Both axes of a camera head use the same worm drive, and I need its wheel: two per head, 100 a year.

Datum: the face of the shaft's bearing, whose inner ring measures 28.8 outside. The shaft is 25 mm, with a flat 11.7 from its axis between 5 and 17 up. The worm is steel, module 1, 20 degrees pressure angle, one start, right-handed, 14 mm pitch diameter; its axis crosses 27 up and 37 from the shaft.

A Hall sensor reaches 20.5 up, between 20.5 and 28 mm out, a quarter turn from the flat; it must see a 4 x 3 magnet once per turn. The worm's bearing posts come within 32 mm of the shaft's axis. Below 20 up, stay within 20 mm radius.

Torque is 8 N m, 10 at peak. It moves slowly, greased, and must hold its angle unpowered.

The centre distance fixes the teeth: 2 x 37 - 14 leaves a 60 mm pitch diameter, so 60 teeth of module 1. They are hobbed at the worm's lead angle, atan(1/14) = 4.1 degrees, which is shallow enough to hold at rest.

Phosphor bronze runs well against a steel worm. At 10 N m the teeth see 333 N. The worm, 16 mm over its thread, covers 7.7 mm of the 10 mm face; spread over that, the load makes about 100 MPa at the root. Teeth straight across the face would not spread it: the worm would touch each at a point, with about 1300 MPa on the flank if one tooth carries all, far too much for the bronze. So the teeth are throated: cut with a hob of the worm's 14 mm pitch diameter, 16.5 mm over its teeth, set 27 up and fed straight in to 37 mm centres. Contact along a line brings the flank down to about 340 MPa, which a good phosphor bronze bears at slow speed. A throated wheel can't slide past its worm, so the worm is screwed in after it, along its own axis. The face lies from 22 to 32 up, centred on the worm, and the 62 mm tip diameter passes the posts by 1 mm.

A 36 mm hub reaches down and clears the sensor. Its nose, 28 mm across and 1 mm high, touches only the bearing's inner ring. An M5 set screw at 11 up bears on the shaft's flat; its hold at 10 N m is to be tested.

The magnet is bonded in a 4.1 mm hole, 23.5 out, and passes 1.5 mm over the sensor.

The model, in FreeCAD:

```python
"""Worm wheel."""

import FreeCAD as App
import Part
from FreeCAD import Vector
import math

WORM_D = 14
WORM_TEETH = 60
WORM_MODULE = 1
WORM_H = 27
BACKLASH = 0.12
SHAFT_D = 25
SHAFT_FLAT = 11.7
HUB_R = 18
SET_Z = 11
HUB_BORE, WHEEL_FACE = SHAFT_D / 2 + 0.01, (WORM_H - 5, WORM_H + 5)
HOME_R = 23.5


def sind(a):
    return math.sin(math.radians(a))


def cosd(a):
    return math.cos(math.radians(a))


def tand(a):
    return math.tan(math.radians(a))


def spin(profile):
    """Revolves (radius, z) points about z."""
    points = [Vector(r, 0, z) for r, z in profile]
    face = Part.Face(Part.makePolygon(points + points[:1]))
    return face.revolve(Vector(0, 0, 0), Vector(0, 0, 1), 360)


def worm_hub(r=HUB_R):
    """A hub on the 25 mm shaft whose nose bears on a bearing's inner ring."""
    return [(SHAFT_D / 2 + 0.5, 0), (14, 0), (14, 1), (r, 1)]


def tooth_ring(z, height):
    """Involute teeth of 20 degrees, throated: their section at a height z from the worm's axis."""
    pitch_r = WORM_TEETH * WORM_MODULE / 2
    base_r = pitch_r * cosd(20)
    involute = lambda r: math.tan(math.acos(base_r / r)) - math.acos(base_r / r)
    centres, hob_r, tip = pitch_r + WORM_D / 2, WORM_D / 2 + 1.25 * WORM_MODULE, pitch_r + WORM_MODULE
    root = centres - (hob_r ** 2 - z ** 2) ** 0.5
    radii = [root, (root + tip) / 2, tip]
    widen = lambda r: tand(20) * (((centres - r) ** 2 + z ** 2) ** 0.5 - (centres - r)) / pitch_r  # the hob's thread is thinner there
    leans = [math.degrees(WORM_MODULE / 2 * math.atan(z / (centres - r)) / pitch_r) for r in radii]  # along the hob's helix
    halves = [math.degrees((math.pi * WORM_MODULE / 2 - BACKLASH) / (2 * pitch_r) + involute(pitch_r) - involute(r) + widen(r)) for r in radii]

    def flank(s, n):
        angles = [360 * n / WORM_TEETH + a + s * h for a, h in zip(leans, halves)]
        return [Vector(r * cosd(a), r * sind(a), height) for r, a in zip(radii, angles)]

    edges = []
    for k in range(WORM_TEETH):
        rise, fall = flank(-1, k), flank(1, k)
        following = flank(-1, (k + 1) % WORM_TEETH)
        edges.append(Part.Arc(*rise).toShape())
        edges.append(Part.LineSegment(rise[2], fall[2]).toShape())
        edges.append(Part.Arc(*fall[::-1]).toShape())
        edges.append(Part.LineSegment(fall[0], following[0]).toShape())
    return Part.Wire(edges)


(low, high), bore = WHEEL_FACE, HUB_BORE
heights = [low + (high - low) * k / 8 for k in range(9)]

teeth = Part.makeLoft([tooth_ring(z - WORM_H, z) for z in heights], True, True)
hub = spin([*worm_hub(), (HUB_R, low), (bore, low), (bore, 0.5)])
wheel = teeth.fuse(hub)
wheel = wheel.cut(Part.makeCylinder(bore, high)).removeSplitter()

set_hole = Part.makeCylinder(5 / 2, 10, Vector(SHAFT_FLAT + 8 - 10, 0, SET_Z), Vector(1, 0, 0))
magnet_hole = Part.makeCylinder(4.1 / 2, high - low, Vector(0, HOME_R, low))  # for the home switch's magnet

result = wheel.cut(set_hole).cut(magnet_hole)
Part.show(result)
```
